- The rigid shell of an above-knee socket: it carries a 150 kg wearer's stump on a knee.
- Datum: knee centre, heights upward. Upward, the socket's axis leans 5° rearward and 1° outward against the knee.
- Inside: follows a scan, about 147 × 142 mm at 165 mm, with a flexible inner socket that must push out from below.
- Anchor: a hub 46 mm wide with an 18 mm arm forward, its top at 52 mm. Four 8.5 mm posts, 16 mm long, stand 12 mm to each side and 11 behind, and 11 to each side and 28 in front. A plate 45 mm wide, with a 24 mm arm forward, is screwed onto them. The hub has a 24 mm bore, and the plate a 20 mm hole centred 6 mm further forward. Under the hub, up to 47 mm, is a clamp ring whose jaws must stay free.
- Fittings: a 40 mm lace dial, a suction valve, and a separate panel of about 80 × 128 mm that a 1 mm lace draws inward. Two 5 mm binding posts under the brim hang the leg on the inner socket.
- Load: 106 N m at each step, 159 N m in a stumble.
- Sweat. 1,500 a year, no two alike.

No two sockets are alike, so any mould would serve once. Sintered PA12 comes straight from the scan, and the lace's ways can be printed inside the wall.

The wall is 4 mm thick, and 5 mm low down, where the knee's moment enters. The floor between hub and plate is 16 mm, as long as the posts, so the screws clamp metal to metal and the nylon doesn't creep loose. Both pockets have rounded inner corners. I estimate 13 MPa in the floor at each step and 25 MPa in a stumble; fatigue there is still to be tested. A 20 mm hole in the middle lets a rod push out the inner socket, once the binding posts and the suction valve with its seat are out. The seat's neck passes through the inner socket too, so the seat must stay removable. The hole overlaps the hub's bore by 16 mm, so the rod may be 15 mm thick.

The lace ways are 3 mm across, under raised ridges. Powder would stay in such long curves, so 4 mm ports open from inside about every 30 mm to blow it out. A window with 6 mm of gap all round takes the panel, and thickened pads carry dial and valve.

CAD program (CadQuery, mm):

```python
"""Outer socket. The origin is the knee's centre, but z runs up the socket's own leaning axis; +y is rearward and +x outward.
The place called level turns the anchor's cuts back upright to the knee."""

import math
import cadquery as cq

SIDES = (1, -1)


def sin(degrees):
    return math.sin(math.radians(degrees))


def cos(degrees):
    return math.cos(math.radians(degrees))


def tan(degrees):
    return math.tan(math.radians(degrees))


RECEIVER_TOP = 38
ANCHOR_T = 9
ANCHOR_TOP = RECEIVER_TOP + ANCHOR_T
HUB_D = 46
HUB_TOP = 14
HUB_ARM = 18
ANCHOR_POST_D = 8.5
SOCKET_GRIP = 16
POCKET_FILLET = 2
ANCHOR_SCREWS = [(s * x, y) for x, y in ((12, 11), (11, -28)) for s in SIDES]
SOCKET_PLATE_W = 45
SOCKET_PLATE_ARM = 24
SOCKET_PLATE_Z = RECEIVER_TOP + HUB_TOP + SOCKET_GRIP
FLOOR_HOLE_Y, FLOOR_HOLE_D = -6, 20  # the inner socket is pushed out through it
SOCKET_LEAN = (-5, 1)  # about x, then about the turned y
SOCKET_ROWS = [(40, -29, 26, -45, 20), (64, -57, 36, -75, 23), (90, -78, 46, -95, 24.8), (125, -92, 54, -110, 30.5), (165, -98.5, 56.5, -116.5, 33),
               (220, -101, 58.5, -119, 35), (280, -102.5, 60, -120.5, 36.5), (380, -105, 63, -123, 39)]
SOCKET_FULLNESS = 2.25
SOCKET_WALL = 4
SOCKET_FLOOR = 73.5
LINER_FILLET = 20
SOCKET_SWELL = [(40, 1), (90, 1), (125, 0), (380, 0)]  # z, and how much thicker the wall is there, where the knee's moment enters it
BINDING_AT = [(50, 283), (205, 282)]
BINDING_D = 5
SOCKET_BRIM = [(-115, 289), (-70, 298), (-40, 300), (-10, 299), (30, 309), (55, 329), (70, 340)]
DIAL_AT = (251.5, 125)
DIAL_MOUNT_D = 40
DIAL_PROUD = 3
DIAL_POCKET = 4
AIR_VALVE_AT = (217, 84.5)
AIR_VALVE_FLANGE = 42
AIR_VALVE_PROUD = 0.5
AIR_SLEEVE_D = 22.8
PANEL_AT = (191, 201)
WINDOW_W = 92
WINDOW_H = 140
WINDOW_R = 18
PANEL_GAP = 6
WINDOW_BOW = 7
LACE_WAY_D = 3
LACE_DEPTH = 0.1
RIDGE_R = 6
RIDGE_H = 2.5
LACE_PORT_D = 4
LACE_PORTS = 32
LACE_PATH = [(259, 141), (264, 160), (267, 186), (266, 217), (256, 241), (240, 249), (220, 249), (191, 248), (160, 248), (120, 248), (80, 249), (40, 250), (0, 250), (-24, 247), (-38, 230),
             (-41, 205), (-38, 180), (-24, 163), (0, 161), (40, 164), (80, 168), (120, 171), (160, 172), (191, 173), (218, 173), (232, 171), (240, 160), (244, 140)]
DEGREE = 1.4  # mm round the socket


def peg(place, d, z0, z1):
    """A round hole's tool along a place's z, d across."""
    return cq.Workplane(place).workplane(offset=z0).circle(d / 2).extrude(z1 - z0)


def boss(place, d, depth, draft):
    """A round boss, d across at that depth under a place and narrowing by the draft up to it."""
    return cq.Solid.makeCone(d / 2, d / 2 - depth * tan(draft), depth, place.toWorldCoords((0, 0, -depth)), place.zDir)


def between(rows, at):
    """A table's values at any station, on curves that never overshoot its rows."""
    k = min(max(sum(r[0] <= at for r in rows) - 1, 0), len(rows) - 2)
    rates = [[(v - u) / (b[0] - a[0]) for u, v in zip(a[1:], b[1:])] for a, b in zip(rows, rows[1:])]
    slopes = [rates[0], *([2 * p * q / (p + q) if p * q > 0 else 0 for p, q in zip(a, b)] for a, b in zip(rates, rates[1:])), rates[-1]]
    h = rows[k + 1][0] - rows[k][0]
    t = (at - rows[k][0]) / h
    return [(1 + 2 * t) * (1 - t) ** 2 * a + t * (1 - t) ** 2 * h * p + t * t * (3 - 2 * t) * b + t * t * (t - 1) * h * q
            for a, b, p, q in zip(rows[k][1:], rows[k + 1][1:], slopes[k], slopes[k + 1])]


def grown(z, grow):
    """The socket's row at z, moved outward square to the surface."""
    low, row, high = (between(SOCKET_ROWS, z + dz) for dz in (-2, 0, 2))
    return [v + way * grow * math.hypot(1, (b - a) / 4) for a, v, b, way in zip(low, row, high, (-1, 1, -1, 1))]


def section(point, count):
    """A closed outline of two splines through point(0 to 360 degrees), with its points at even steps."""
    edges = []
    for start in (0, 180):
        fine = [point(start + k / 2) for k in range(361)]
        run = [0]
        for a, b in zip(fine, fine[1:]):
            run.append(run[-1] + (b - a).Length)
        points = []
        for k in range(1, count):
            s = run[-1] * k / count
            i = sum(r <= s for r in run) - 1
            points.append(fine[i] + (fine[i + 1] - fine[i]) * ((s - run[i]) / (run[i + 1] - run[i])))
        ways = [(b - a).normalized() * (run[-1] / count) for a, b in (fine[:2], fine[-2:])]
        edges.append(cq.Edge.makeSpline([fine[0], *points, fine[-1]], tangents=ways, parameters=list(range(count + 1)), scale=False))
    return cq.Wire.assembleEdges(edges)


def steps(a, b, count):
    return [a + (b - a) * k / count for k in range(count + 1)]


def socket_point(turn, z, grow=0, row=None):
    x0, x1, y0, y1 = row or grown(z, grow)
    r = (abs(cos(turn)) ** SOCKET_FULLNESS + abs(sin(turn)) ** SOCKET_FULLNESS) ** (-1 / SOCKET_FULLNESS)
    return cq.Vector((x0 + x1 + (x1 - x0) * r * cos(turn)) / 2, (y0 + y1 + (y1 - y0) * r * sin(turn)) / 2, z)


def on_socket(turn, z, proud=0):
    """A plane on the socket's surface or that far proud of it, z outward and y upward."""
    round_way, up_way = socket_point(turn + 4, z) - socket_point(turn - 4, z), socket_point(turn, z + 8) - socket_point(turn, z - 8)
    out = round_way.cross(up_way).normalized()
    return cq.Plane(socket_point(turn, z) + out * proud, round_way, out)


def socket_skin(grow, bottom=SOCKET_ROWS[0][0], swell=False):
    levels = [bottom + (SOCKET_ROWS[-1][0] - bottom) * (0.7 * f + 0.3 * f * f) for f in steps(0, 1, 20)]
    rows = [grown(z, grow - swell * between(SOCKET_SWELL, z)[0]) for z in levels]
    return cq.Solid.makeLoft([section(lambda t: socket_point(t + 115, z, row=row), 8) for z, row in zip(levels, rows)])


def lace_path():
    """The lace's path, unrolled."""
    return cq.Edge.makeSpline([cq.Vector(DEGREE * turn, z, 0) for turn, z in LACE_PATH])


def lace_line(depth):
    """The lace's path, that far under the socket's surface."""
    return cq.Edge.makeSpline([socket_point(p.x / DEGREE, p.y, -depth) for p in lace_path().positions(steps(0, 1, 70))])


def lace_pipe(d, depth):
    line, count = lace_line(depth), 32
    reach = line.Length() / count / 3
    stations = [(line.positionAt(t), line.tangentAt(t) * reach) for t in steps(0, 1, count)]
    path = cq.Wire.assembleEdges([cq.Edge.makeBezier([a, a + u, b - v, b]) for (a, u), (b, v) in zip(stations, stations[1:])])
    return cq.Solid.sweep(cq.Wire.makeCircle(d / 2, line.positionAt(0), line.tangentAt(0)), [], path)


DIAL = on_socket(*DIAL_AT, DIAL_PROUD)
AIR_VALVE = on_socket(*AIR_VALVE_AT, AIR_VALVE_PROUD)
PANEL = on_socket(*PANEL_AT)
BINDINGS = [on_socket(*spot) for spot in BINDING_AT]


def window(less):
    x, y, r = WINDOW_W / 2 - less, WINDOW_H / 2 - less, WINDOW_R - less
    side = [(x - WINDOW_BOW, -y, r), (x + 2, 0, 300), (x - WINDOW_BOW, y, r)]
    corners = side + [(-u, -v, r) for u, v, r in side]
    spots = [cq.Vector(u, v, 0) for u, v, _ in corners]
    arcs = []
    for k, (spot, corner) in enumerate(zip(spots, corners)):
        a, b = (spots[k - 1] - spot).normalized(), (spots[(k + 1) % len(spots)] - spot).normalized()
        half, r = a.getAngle(b) / 2, corner[2]
        arcs.append((spot + a * (r / math.tan(half)), spot + (a + b).normalized() * (r * (1 / math.sin(half) - 1)), spot + b * (r / math.tan(half))))
    plan = cq.Workplane(PANEL).moveTo(arcs[-1][2].x, arcs[-1][2].y)
    for start, middle, end in arcs:
        plan = plan.lineTo(start.x, start.y).threePointArc((middle.x, middle.y), (end.x, end.y))
    return plan.close().extrude(35, both=True)


def socket_room(wall, floor, r):
    return cq.Workplane(obj=socket_skin(-wall, floor, swell=True)).faces("<Z").edges().fillet(r)


def lace_gaps():
    """Where the lace runs bare: between socket and panel, and into the dial."""
    return window(0).cut(window(PANEL_GAP)).union(peg(DIAL, DIAL_MOUNT_D + 0.3, -12, 5))


def lace_ports():
    gaps, ports = lace_gaps().solids().vals(), []
    for spot in lace_path().positions(steps(0, 1, LACE_PORTS)):
        place = on_socket(spot.x / DEGREE, spot.y, -LACE_DEPTH - 0.4)
        start = cq.Vertex.makeVertex(*place.origin.toTuple())
        if min(gap.distance(start) for gap in gaps) > 2 * LACE_PORT_D:
            ports.append(peg(place, LACE_PORT_D, 0, -SOCKET_WALL - 1).val())
    return cq.Compound.makeCompound(ports)


def under_brim():
    return (
        cq.Workplane("XZ")
        .spline(SOCKET_BRIM)
        .lineTo(SOCKET_BRIM[-1][0], 0)
        .lineTo(SOCKET_BRIM[0][0], 0)
        .close()
        .extrude(150, both=True)
    )


def hub_block(width, arm, face, depth):
    """The hub's outline from a face with a rounded edge, that deep."""
    return (
        cq.Workplane("XY", origin=(0, -arm / 2, face))
        .slot2D(arm + width, width, 90)
        .extrude(depth)
        .edges()
        .filter(lambda e: abs(e.Center().z - face) < 0.1)
        .fillet(POCKET_FILLET)
        .val()
    )


level = cq.Location((0, 0, 0), (0, 1, 0), -SOCKET_LEAN[1]) * cq.Location((0, 0, 0), (1, 0, 0), -SOCKET_LEAN[0])
jaws = cq.Workplane("XY").circle(100).extrude(ANCHOR_TOP + 0.4)
floor_hole = (
    cq.Workplane("XY", origin=(0, FLOOR_HOLE_Y, ANCHOR_TOP))
    .circle(FLOOR_HOLE_D / 2)
    .extrude(SOCKET_PLATE_Z + 1 - ANCHOR_TOP)
)
screw_holes = (
    cq.Workplane("XY", origin=(0, 0, ANCHOR_TOP))
    .pushPoints(ANCHOR_SCREWS)
    .circle((ANCHOR_POST_D + 0.5) / 2)
    .extrude(SOCKET_PLATE_Z + 1 - ANCHOR_TOP)
)

socket = (
    cq.Workplane(obj=socket_skin(0))
    .intersect(under_brim())
    .union(lace_pipe(2 * RIDGE_R, RIDGE_R - RIDGE_H))
    .union(boss(DIAL, DIAL_MOUNT_D + 13, 10, draft=25))
    .union(boss(AIR_VALVE, AIR_VALVE_FLANGE + 8, 9, draft=20))
    .cut(socket_room(SOCKET_WALL, SOCKET_FLOOR, LINER_FILLET))
    .cut(cq.Workplane(obj=jaws.val().moved(level)))  # clear of the clamp's jaws
    .cut(cq.Workplane(obj=hub_block(HUB_D + 0.4, HUB_ARM, RECEIVER_TOP + HUB_TOP, -HUB_TOP).moved(level)))
    .cut(window(0))
    .cut(peg(DIAL, DIAL_MOUNT_D + 0.3, -DIAL_POCKET, 5))
    .cut(peg(AIR_VALVE, AIR_SLEEVE_D + 0.5, -12, 2))
    .cut(lace_pipe(LACE_WAY_D, LACE_DEPTH))
    .cut(lace_ports())
    .cut(cq.Workplane(obj=hub_block(SOCKET_PLATE_W + 0.6, SOCKET_PLATE_ARM, SOCKET_PLATE_Z, 16).moved(level)))
    .cut(cq.Workplane(obj=floor_hole.val().moved(level)))
)
for hole in screw_holes.solids().vals():
    socket = socket.cut(cq.Workplane(obj=hole.moved(level)))
for place in BINDINGS:
    socket = socket.cut(peg(place, BINDING_D + 0.3, 2, -10))

result = socket
```
